- A fixed axle on which one wheel of a 360 g indoor robot turns, at up to 156 rpm.
- Datum: the outer face of a plastic side plate; z points outward to the wheel.
- Seat: a moulded bore, 5.0 mm at its narrowest, from z = 0 to -9. The plastic must not be left under hoop stress.
- Wheel: two ball bearings, 4 x 8 x 3 mm, at z = 1.5 to 4.5 and 10.5 to 13.5. They come off outward for service and need 0.2 mm of end play.
- Worst load: 350 N across the axle when the robot falls down a stair. It acts on the wheel at z = -3.2.
- Between plate and wheel hub there is room 1.5 mm deep and 12 mm across.
- Make 60,000 a year.

Taking moments on the wheel, the outer bearing pushes back with 350 x 6.2 / 9 = 241 N. Over the 9 mm between bearings the axle sees 2,170 N mm, and the 3.98 mm journal reaches 2,170 / 6.19 = 351 MPa. Cold-drawn free-cutting steel of this thickness yields above 400 MPa, a thin margin that drop tests must confirm, and it turns quickly from bar.

A pressed-in axle would stress the plastic for life. The foot is therefore a slip fit, 4.95 mm, and stops 0.1 mm short of the bore's end. An M3 screw in it draws a 7.8 mm collar against the plate, so the plastic is only squeezed lengthwise.

Beyond the collar a 5 mm shoulder stops the inner bearing at z = 1.5. The journal ends at z = 13.7, 0.2 mm past the outer bearing, and a washer under an M2 screw keeps the wheel on with exactly that play. The M2 hole ends well short of the most loaded section.

The part in CadQuery (millimetres):

```python
"""Stub axle."""

import cadquery as cq

PLATE_X, PLATE_T = 22, 2  # inner face and thickness of a side plate
GEAR_Z = 25.5
HUB_L = 12
BEARING = (4, 8, 3)  # MR84ZZ
AXLE_D, AXLE_BOSS, AXLE_COLLAR, END_PLAY = 5, 7, (7.8, 0.8), 0.2
AXLE_FOOT, FOOT_D = PLATE_X - AXLE_BOSS + 0.1, AXLE_D - 0.05  # a slip fit, 0.1 short of the boss's end
JOURNAL_D = BEARING[0] - 0.02
AXLE_END = GEAR_Z + HUB_L + END_PLAY

AXLE_THREAD, FOOT_THREAD = 5.5, 5.5


def make_stub_axle():
    """An M3 screw in its foot draws the collar against the side plate; journal for two MR84 bearings, M2 in its end.

    z points outward, as in the brief, but starts at the robot's mid-plane: the plate's outer face, the brief's datum, is at z = 24.
    """
    journal, foot, collar, seat = JOURNAL_D / 2, FOOT_D / 2, AXLE_COLLAR[0] / 2, PLATE_X + PLATE_T
    return (
        cq.Workplane("XZ")
        .polyline([
            (0, AXLE_FOOT + FOOT_THREAD + 2.25), (1.25, AXLE_FOOT + FOOT_THREAD + 1.5),
            (1.25, AXLE_FOOT + FOOT_THREAD), (1.5, AXLE_FOOT + FOOT_THREAD),
            (1.5, AXLE_FOOT), (foot - 0.3, AXLE_FOOT), (foot, AXLE_FOOT + 0.3), (foot, seat),
            (collar, seat), (collar, seat + AXLE_COLLAR[1]),
            (AXLE_D / 2, seat + AXLE_COLLAR[1]), (AXLE_D / 2, GEAR_Z), (journal, GEAR_Z),
            (journal, AXLE_END - 0.3), (journal - 0.3, AXLE_END), (1, AXLE_END), (1, AXLE_END - AXLE_THREAD),
            (0.8, AXLE_END - AXLE_THREAD), (0.8, AXLE_END - AXLE_THREAD - 1.5), (0, AXLE_END - AXLE_THREAD - 2),
        ])
        .close()
        .revolve(360, (0, 0, 0), (0, 1, 0))
    )


result = make_stub_axle()
```
